The cable cover behind a robot arm needs its right wall, 50 mm from the centre line to its outer face, welded to a 2 mm steel roof whose outside runs level 151 mm above the worktop from 165 to 266 mm behind the shoulder axis and then falls on a 213 mm radius to 4 mm above the worktop. M5 screws through the worktop hold the wall down 61 mm right of the centre line, 219 and 449 mm behind the axis. To reach the cables there is a removable hatch, 122 × 52 mm, centred 379 mm behind and 32 mm up, with M4 screws at ±51 and ±16 mm from its centre; it is used indoors, and 60 are needed a year.

Wall and foot come from one piece of 2 mm DC01, the same steel as the roof it is welded to. It is laser-cut with its upper edge on the roof's outline, so the seam can be ground flush, and bent once.

The foot turns outward by 20 mm. Its two 5.5 mm holes are then 11 mm outside the wall, where a key reaches the screws with the cover in place.

Behind the hatch is an opening of 82 × 36 mm, so the hatch overlaps it by 20 mm at the ends and 8 mm above and below. Four 5.4 mm holes in the end strips take M4 clinch nuts, because loose nuts couldn't be held inside. Powder coating follows welding.

The model, in CadQuery:

```python
"""Cover right side."""

import math
import cadquery as cq

SHEET = 2  # brackets and covers; inside bend radius the same
COVER_FRONT, COVER_HALF, COVER_HEIGHT, COVER_ARC, COVER_FLANGE = -165, 50, 151, (-266, 213), 20
COVER_SCREWS = (-219, -449)
HATCH, HATCH_AT, HATCH_SCREWS = (122, 52), (-379, 32), [(x, z) for x in (-51, 51) for z in (-16, 16)]
CLEAR = {3: 3.4, 4: 4.5, 5: 5.5, 6: 6.6, 8: 9}
CLINCH = {4: (5.4, 7.9, 2), 6: (8.7, 11, 4)}  # self-clinching nuts: hole, body and height


def polar(r, angle, centre=(0, 0)):
    return centre[0] + r * math.cos(math.radians(angle)), centre[1] + r * math.sin(math.radians(angle))


def cover_arc():
    """The cover's side view: level, then an arc down to the worktop."""
    x, r = COVER_ARC
    centre, foot = (x, COVER_HEIGHT - r), SHEET * 2
    end = 180 - math.degrees(math.asin((foot - centre[1]) / r))
    return [polar(r, 90 + (end - 90) * k / 2, centre) for k in range(3)]


def make_cover_right():
    top, middle, foot = cover_arc()
    inside = COVER_HALF - SHEET
    bend = COVER_HALF + SHEET  # where the flange becomes flat

    side = (
        cq.Workplane("XZ", origin=(0, -inside, 0))
        .moveTo(*top)
        .threePointArc(middle, foot)
        .lineTo(COVER_FRONT, foot[1])
        .lineTo(COVER_FRONT, COVER_HEIGHT)
        .close()
        .extrude(SHEET)
    )

    # The section of a sheet bent outwards, in y and z
    start = foot[0] + 4
    flange = (
        cq.Workplane("YZ", origin=(start, 0, 0))
        .moveTo(-inside, 10)
        .lineTo(-inside, 2 * SHEET)
        .tangentArcPoint((-bend, 0), relative=False)
        .lineTo(-COVER_HALF - COVER_FLANGE, 0)
        .lineTo(-COVER_HALF - COVER_FLANGE, SHEET)
        .lineTo(-bend, SHEET)
        .tangentArcPoint((-COVER_HALF, 2 * SHEET), relative=False)
        .lineTo(-COVER_HALF, 10)
        .close()
        .extrude(COVER_FRONT - start)
    )

    bolt_holes = (
        cq.Workplane("XY")
        .pushPoints([(x, -(COVER_HALF + COVER_FLANGE / 2 + 1)) for x in COVER_SCREWS])
        .circle(CLEAR[5] / 2)
        .extrude(SHEET)
    )

    hatch = cq.Workplane("XZ", origin=(HATCH_AT[0], -inside, HATCH_AT[1]))
    nut_holes = hatch.pushPoints(HATCH_SCREWS).circle(CLINCH[4][0] / 2).extrude(SHEET)
    window = hatch.rect(HATCH[0] - 40, HATCH[1] - 16).extrude(SHEET).edges("|Y").fillet(6)

    return side.union(flange).cut(bolt_holes).cut(nut_holes).cut(window)


result = make_cover_right()
```
